The control box of our serving machine hangs beside the stand's column, and this piece joins the two. Measure heights from the column's foot and distances from its surface.

The column is a steel tube, 57 mm outside with a 2.5 mm wall. A bush slides inside it between 0 and 114 mm, and another is seated above 242 mm, so its bore must stay round. The box's wall stands 22.5 mm off the column. Two angle brackets on the box grip your piece from both sides, with M5 screws 13 mm from the column at heights of 124 and 174 mm.

The box weighs about 2.5 kg, with its centre 93 mm out. For van journeys allow ten times that, 250 N. The brackets also earth the column through your piece. Yearly need: 300.

A flat plate standing edge-on to the column is stiff in the direction of the load, so no bend is needed. I laser-cut it from 4.76 mm S235, 22.5 mm wide to fill the space up to the box and 212 mm high. That fits between the column's foot and the upper bush's seat.

The edge against the column is cut back 6 mm over two spans, of 70 and 50 mm. This leaves three lands of 16, 40 and 36 mm for stitch welds. A full-length weld would put more heat into the thin tube and pull its bore out of round.

The load is light for such a height: 250 N at 93 mm is 23 N m, and over the 186 mm between the middles of the end lands that makes 125 N.

Two 5.5 mm holes take the screws. The plate is powder-coated, but the seats of the brackets stay bare to carry the earth.

The model, in build123d:

```python
"""Fin. x = 0 lies on the column, and y = 0 is 21 mm above the column's foot. FIN_Z and BOX_Z are heights above the floor."""

from build123d import *

BRACKET_T = 4.76
CLEAR = {3: 3.4, 4: 4.5, 5: 5.5, 6: 6.6, 8: 9}  # clearance holes
FIN_W, FIN_H, FIN_Z = 22.5, 212, 864
FIN_RELIEF, FIN_GAPS = 6, ((16, 86), (126, 176))  # open spans between the stitch welds
BOX_Z = 992
HANGER_SCREW = 5
HANGER_FIN_HOLES = (9.5, 25)
SIDES = (-1, 1)


def fin_outline():
    with BuildSketch() as outline:
        Rectangle(FIN_W, FIN_H, align=Align.MIN)
        for low, high in FIN_GAPS:
            with Locations((0, (low + high) / 2)):
                RectangleRounded(2 * FIN_RELIEF, high - low, 2, mode=Mode.SUBTRACT)
        with Locations(*[(FIN_W - HANGER_FIN_HOLES[0], BOX_Z - FIN_Z + s * HANGER_FIN_HOLES[1]) for s in SIDES]):
            Circle(CLEAR[HANGER_SCREW] / 2, mode=Mode.SUBTRACT)
    return outline.sketch


outline = fin_outline()
thickness = BRACKET_T

with BuildPart() as part:
    extrude(outline, amount=thickness, dir=(0, 0, 1))

result = part.part
```
